Design the block that joins a steered front wheel to its two ball joints on a 365 kg vehicle. From the wheel's axis, the joints' centres lie 77 mm above and 70.5 below, each held by an M12 screw on the vertical line through that axis; the upper screw reaches 19 mm into the block, and the lower one 24; a spacer meets the block 52 mm below the axis, and a steering arm, located by a 10 mm dowel 20 mm behind the screw, meets it 52 mm above. A 20 mm wheel spindle with a 28 mm collar is clamped through from the outer side, the brake caliper's two M8 screws sit 58 mm forward and 38 above and below, and the tyre, 68 mm outboard of the joints, pushes up with 900 N, or twice that over kerbs; left and right together make 400 a year, out in the wet.

On a kerb, 1800 N x 68 mm = 122 N·m tips the wheel, and the ball joints, 147 mm apart, answer with 830 N each. At the spindle's hole that bends the block with 64 N·m. With 34 x 25 mm of metal left there, the stress is 18 MPa, so 6061 is ample and light.

I mill it from 25 mm plate as a C: a 54 mm wide back round the spindle, and two arms forward to the caliper's screws. The gap between the arms saves weight.

The screws grip 19 mm above and 24 below, at least 1.5 diameters, which is enough in aluminium. The M12 threads run 29 mm deep, so that neither screw bottoms. Their drilled ends stop 4.7 mm short of the spindle's hole, so they cannot go much deeper.

Both ends get the same thread and dowel hole. The block is thus symmetric top to bottom, and one part serves left and right. The spindle's seat is reamed, and the part stays bare, because 6061 stands the wet.

CAD program (build123d, mm):

```python
"""Upright. x points forward and z outward; it is symmetric about y = 0, so one upright serves both sides."""

import math
from build123d import *

FRONT, REAR = ENDS = (-1, 1)
PLATE_T = 6.35
PITCH = {3: 0.5, 4: 0.7, 5: 0.8, 6: 1, 8: 1.25, 10: 1.5, 12: 1.75, 16: 2}
CLEAR = {3: 3.4, 4: 4.5, 5: 5.5, 6: 6.6, 8: 9, 10: 11, 12: 13.5}  # clearance holes
EDGE = 0.5  # lead-in of the spindle's hole
UPRIGHT_T, UPRIGHT_H, UPRIGHT_BACK, DOWEL_Y, DOWEL_D, DOWEL_L = 25, 104, 30, 20, 10, 24
CALIPER_EARS = [(58, -38), (58, 38)]
SPINDLE_D = 20
DOWN = (Align.CENTER, Align.CENTER, Align.MAX)


def at(origin, z_dir=(0, 0, 1), x_dir=None):
    """A place whose z axis points along z_dir."""
    return Location(Plane(origin, x_dir=x_dir or ((0, 1, 0) if z_dir[0] else (1, 0, 0)), z_dir=z_dir))


def outline(points):
    """A face through the corners (x, y), or (x, y, radius) where one is rounded."""
    spots, runs = [Vector(p[0], p[1]) for p in points], []
    for k, point in enumerate(points):
        here, radius = spots[k], point[2] if len(point) > 2 else 0
        back, on = (spots[k - 1] - here).normalized(), (spots[(k + 1) % len(spots)] - here).normalized()
        half = math.radians(back.get_angle(on)) / 2
        reach = radius / math.tan(half) if radius else 0
        runs.append((here + back * reach, here + (back + on).normalized() * (radius / math.sin(half) - radius) if radius else None, here + on * reach))
    edges = []
    for (start, crown, end), following in zip(runs, runs[1:] + runs[:1]):
        if crown is not None:
            edges.append(Edge.make_three_point_arc(start, crown, end))
        if (following[0] - end).length > 1e-6:
            edges.append(Edge.make_line(end, following[0]))
    face = Face(Wire(edges))
    return face if face.normal_at().Z > 0 else -face


def half_section(outside, inside=None):
    """The face that is revolved about z."""
    return Plane.XZ * outline(outside + (inside or [(0, outside[0][1]), (0, outside[-1][1])])[::-1])


def drill_depth(d, thread):
    return thread + 3 * PITCH[d]


def blind(d, depth):
    """Cutter of a drilled hole that runs down from z = 0."""
    with BuildPart() as cutter:
        revolve(half_section([(0, -depth - 0.3 * d), (d / 2, -depth), (d / 2, 0)], [(0, 0)]), Axis.Z)
    return cutter.part


def tap_drill(d):
    return round(d - PITCH[d] + 0.01, 1)


def tapped(d, thread):
    """Cutter of a blind tapped hole that runs down from z = 0."""
    with BuildPart() as cutter:
        add(blind(tap_drill(d), drill_depth(d, thread)))
        Cylinder(d / 2, thread, align=DOWN)
    return cutter.part


BALL_THREAD = 29
DOWEL_DEEP = DOWEL_L - PLATE_T + 2


def upright_outline():
    (ear_x, ear_y), top = CALIPER_EARS[1], UPRIGHT_H / 2
    half = [(-UPRIGHT_BACK, top, 3), (ear_x + 11, top, 11), (ear_x + 11, ear_y - 11, 9), (24, ear_y - 11, 12)]
    return outline(half + [(x, -y, r) for x, y, r in reversed(half)])


with BuildPart() as upright:
    extrude(upright_outline(), UPRIGHT_T / 2, both=True)
    Hole(SPINDLE_D / 2)
    chamfer(upright.edges().filter_by(GeomType.CIRCLE).filter_by(lambda e: abs(e.radius - SPINDLE_D / 2) < 0.01).sort_by(Axis.Z)[-1], EDGE)
    with Locations(CALIPER_EARS):
        Hole(CLEAR[8] / 2)
    for end in ENDS:
        with Locations(at((0, end * UPRIGHT_H / 2, 0), (0, end, 0))):
            add(tapped(12, BALL_THREAD), mode=Mode.SUBTRACT)
            with Locations((-DOWEL_Y, 0)):
                add(blind(DOWEL_D, DOWEL_DEEP), mode=Mode.SUBTRACT)

result = upright.part
```
